We need the driven axle of a toy car, 30,000 a year. Positions run left and right from the car's centre line.

- Bearings: plain 2.2 mm holes in plastic plates, 19.5 to 21 mm out on both sides. The plates are threaded on from the ends.
- Wheels: plastic, with blind 1.9 mm bores that end 36 mm out. They are pressed on by hand and must drive.
- Gear: plastic, slid on from the left. Its bore is 2.1 mm, widening to 2.15 mm over the last 2.9 mm at its right end, where it must grip. Its right face must stop 2.05 mm right of centre, every time, without measuring. A groove round the gear, 1.7 mm wide and centred on the car's centre line, runs in a fixed fork 1.5 mm thick, which holds the axle endwise.
- A pinion's end passes 5.5 mm ahead of the axle's centre.

Each wheel can carry 25 N, acting 35.5 mm out. Peak torque is 2.9 mN·m. The car may be left damp.

Bending picks the steel. From the middle of a bearing to the wheel is 15.25 mm, so a 2 mm shaft sees 25 x 15.25/0.785 = 485 MPa. I use 23MnB4 wire, cold headed and then hardened, with nickel against damp.

The axle is 72 mm long, so its ends meet the floors of the wheel bores and set the track. Knurls under the wheels have 2.0 mm crests, 0.1 mm tight in the bores. They are rolled on necked ends, so they still pass through the 2.2 mm bearings.

The gear's stop is a collar 3.8 mm across and 0.8 mm thick, upset from the wire, with its face at 2.05 mm. Just left of it a seat 2.6 mm long rises to 2.25 mm, 0.1 mm tight in the gear. The gear slides freely along the plain shank and is pressed only over that last stretch. The ends have 0.3 mm chamfers.

The part in CadQuery (millimetres):

```python
"""Rear axle, along z. The origin is on the car's centre line, and +z points to the car's right."""

import cadquery as cq

REAR_TRACK = 71
PLATE = 1.5  # thickness of the fork in the gear's groove
FORK_PLAY = 0.2  # in the gear's groove: the rear axle's end float
AXLE_D = 2
AXLE_CHAMFER = 0.3
KNURL_PITCH = 0.5  # DIN 82 RAA, whose crests stand half a pitch over the blank's diameter
SEAT_D, SEAT_L = AXLE_D + KNURL_PITCH / 2, 2.6  # crests of the face gear's knurl, rolled on the full wire
COLLAR_D, COLLAR_T, COLLAR_R = 3.8, 0.8, 0.2  # the face gear's stop
HUB_FLOOR = 0.5  # the blind bore stops the axle this far outside the tyre's middle
LEAD_IN = 0.3
REAR_AXLE_L = REAR_TRACK + 2 * HUB_FLOOR
GEAR_WEB = 1.2
SPOOL_GROOVE = PLATE + FORK_PLAY
GEAR_NOSE = SPOOL_GROOVE / 2 + GEAR_WEB  # the face that meets the axle's collar


# Both ends are knurled for 3.8 mm under the wheels. All knurls are drawn plain, at their crests. The face gear slips over the -z end and is pressed along the short knurled seat up to the collar
seat = GEAR_NOSE - SEAT_L
shaft = (
    cq.Workplane("XZ")
    .polyline([
        (0, -REAR_AXLE_L / 2),
        (AXLE_D / 2 - AXLE_CHAMFER, -REAR_AXLE_L / 2),
        (AXLE_D / 2, -REAR_AXLE_L / 2 + AXLE_CHAMFER),
        (AXLE_D / 2, seat),
        (SEAT_D / 2, seat + LEAD_IN),
        (SEAT_D / 2, GEAR_NOSE),
        (COLLAR_D / 2, GEAR_NOSE),
        (COLLAR_D / 2, GEAR_NOSE + COLLAR_T),
        (AXLE_D / 2, GEAR_NOSE + COLLAR_T),
        (AXLE_D / 2, REAR_AXLE_L / 2 - AXLE_CHAMFER),
        (AXLE_D / 2 - AXLE_CHAMFER, REAR_AXLE_L / 2),
        (0, REAR_AXLE_L / 2),
    ])
    .close()
    .revolve(360, (0, 0), (0, 1))
    .edges("%CIRCLE")
    .edges(cq.selectors.RadiusNthSelector(-1))
    .fillet(COLLAR_R)
)

result = shaft
```
